Design the end piece that joins a lamp's mast to its removable head. The datum is the end of the mast tube, with heights upward.

- The tube is 16 mm outside and 14 mm inside.
- A steel stud is held in the piece. Its 9 mm head lies from -2 to 0 mm, its knurled neck is 6.5 mm across, and its 1/4-20 thread starts at 12 mm and stands 4.5 mm clear.
- The head's flat underside screws down until it seats at 12 mm.
- Lowered, the piece rests on a lock nut with a 17 mm opening and a flat top 20.9 mm across.
- The head weighs 0.47 kg, with its centre 105 mm above the seat, and may be carried level.
- 50 N can press down on the head.
- The head is screwed on and off by hand, with up to about 1 N·m.
- 30,000 are needed a year.

Carried level, the head pulls sideways with 4.7 N x 105 mm = 0.49 N·m. The wider the seat, the less the stud has to pull, so the piece is 22 mm across. Over a radius of 10.8 mm the stud then takes about 46 N.

I mould the piece in glass-filled nylon round the stud. The stud's knurl stops it turning, and its head stops it pulling out.

A spigot 16 mm long is bonded into the tube. Its surface is about 690 mm², so 1 N·m loads the adhesive with only 0.2 MPa.

Solid nylon 22 mm across would sink as it cooled. A ring-shaped groove from the top leaves a 2 mm outer wall, a boss round the stud and a 2.5 mm floor. The spigot is hollow too, with a wall near 2 mm. The floor reaches well past the nut's 17 mm opening, so the lowered mast rests on it.

The nylon closes round the stud's head from 0 to -2 mm, and the spigot's hollow starts at -2 mm, where it is 9.6 mm across. If it ran on up beside the 9 mm head, the mould would need a steel lip 2 mm high and only 0.3 mm thick between them, which would soon break. Now the mould's core ends flat against the head.

CAD program (OpenSCAD, mm):

```openscad
// Top plug. Bonded into the top tube, whose end is at z = 0; the head seats on its face.

$fn = 96;

DRAFT = 0.6;
SLOPE = tan(DRAFT);
top_d = 16;
tube_wall = 1;
glue_play = 0.2;
spigot_len = 16;
cap_d = 22;
cap_h = 12;
stud_d = 6.35;
stud_neck = 6.5;
stud_head_d = 9;
stud_head_h = 2;

r = cap_d / 2;
spigot = top_d / 2 - tube_wall - glue_play / 2;
hole = stud_neck / 2;

rotate_extrude()
    polygon([
        [hole, 0],
        [stud_head_d / 2, 0],
        [stud_head_d / 2, -stud_head_h],
        [4.8, -stud_head_h],  // closes round the stud's head; the hollow starts below it
        [5, -spigot_len],
        [spigot - spigot_len * SLOPE, -spigot_len],
        [spigot, 0],
        [r, 0],
        [r - 0.2, cap_h],
        [r - 2, cap_h],
        [r - 2.2, 2.5],
        [6.4, 2.5],
        [6.2, cap_h],
        [stud_d / 2, cap_h],
        [stud_d / 2, cap_h - 1.5],
        [hole, cap_h - 2],
    ]);
```
